On overload, a strip in each pole of a 125 A breaker must bend with heat and push a trip bar. By IEC 60947-2 it holds at 131 A and trips within two hours at 162 A. Heights are from the breaker's back.
- Heat comes from a flat brass upright, 12.4 mm wide and reaching up to 30 mm, which is at 100 to 120 °C at 125 A in 40 °C air. The strip is held to it by two 2 mm rivets, 6 mm apart, at 12.8 mm.
- The load current should stay in the brass.
- An M3 set screw at 51 mm, square to the strip, pushes the bar and is turned for calibration. The bar's axis is 10 mm lower, and it trips after 5.5° of turn.
- The strip bends away from the brass. Above 36 mm its room is 14.6 mm wide, with a ceiling at 56.5 mm.
- 600,000 pieces a year.

Turning the bar by 5.5° at a radius of 10 mm takes 1 mm of travel at the screw. A strip 0.8 mm thick, with 38 mm between rivets and screw, bends by about 15×10⁻⁶ × 38² × 80 K/0.8 = 2.2 mm if it all reaches 120 °C. The top will be cooler, so the true figure must be tested, but there is travel left for setting the screw.

The piece is stamped from clad strip and stays flat. The side that expands more must lie on the brass, and that is the side where the screw's collar stands out. Stamped the other way up, the strip would press against the brass when hot and never trip the breaker. The solid can't show this, so the drawing notes that the collar's side expands more, and the clad strip is bought with a line etched along its other side. Each piece then shows the line on the face without the collar, where it can still be seen after riveting; a piece with the line on the collar's side is scrap. Its foot is 12.4 mm wide, to take heat from the full width of the brass. Above 18 mm it tapers to 8 mm at the top, since the bending moment from the screw also falls toward the tip.

Both rivet holes are at one height, so there is almost no voltage between them to drive current through the strip.

A sheet of 0.8 mm would hold less than two turns of an M3 thread. A collar drawn 1 mm out of the strip makes that 1.8 mm.

CAD program (CadQuery, mm):

```python
"""Bimetal. The side at y = 0 lies on the brass and is the one that expands more.
The clad strip has a line etched along its other side, at y = BIMETAL_T."""

import cadquery as cq

SIDES = (-1, 1)
PLAY = 0.1
RISER_W = 6.2
BIMETAL_T = 0.8
RIVET_X = 3
RIVET_Z = 12.8
RIVET_D = 2
ADJUST_D, ADJUST_Z, COLLAR_H = 3, 51, 1


def both_halves(corners):
    return corners + [(-x, z) for x, z in reversed(corners)]


BIMETAL_OUTLINE = both_halves([(RISER_W, RIVET_Z - 3.4), (RISER_W, 18), (4, ADJUST_Z + 4)])
BIMETAL_HOLES = [(s * RIVET_X, RIVET_Z) for s in SIDES]

strip = (
    cq.Workplane("XZ")
    .polyline(BIMETAL_OUTLINE)
    .close()
    .extrude(-BIMETAL_T)
    .edges("|Y and <Z")
    .fillet(1)
    .edges("|Y and >Z")
    .fillet(2)
)

# tapped collar
collar = cq.Workplane("XZ").moveTo(0, ADJUST_Z).circle((ADJUST_D + BIMETAL_T) / 2).extrude(COLLAR_H)

strip = (
    strip.union(collar)
    .copyWorkplane(cq.Workplane("XZ", origin=(0, -COLLAR_H, 0)))
    .pushPoints(BIMETAL_HOLES)
    .circle((RIVET_D + PLAY) / 2)
    .cutBlind(-(COLLAR_H + BIMETAL_T))
    .copyWorkplane(cq.Workplane("XZ", origin=(0, -COLLAR_H, 0)))
    .moveTo(0, ADJUST_Z)
    .circle(ADJUST_D / 2)
    .cutBlind(-(COLLAR_H + BIMETAL_T))
)

result = strip
```
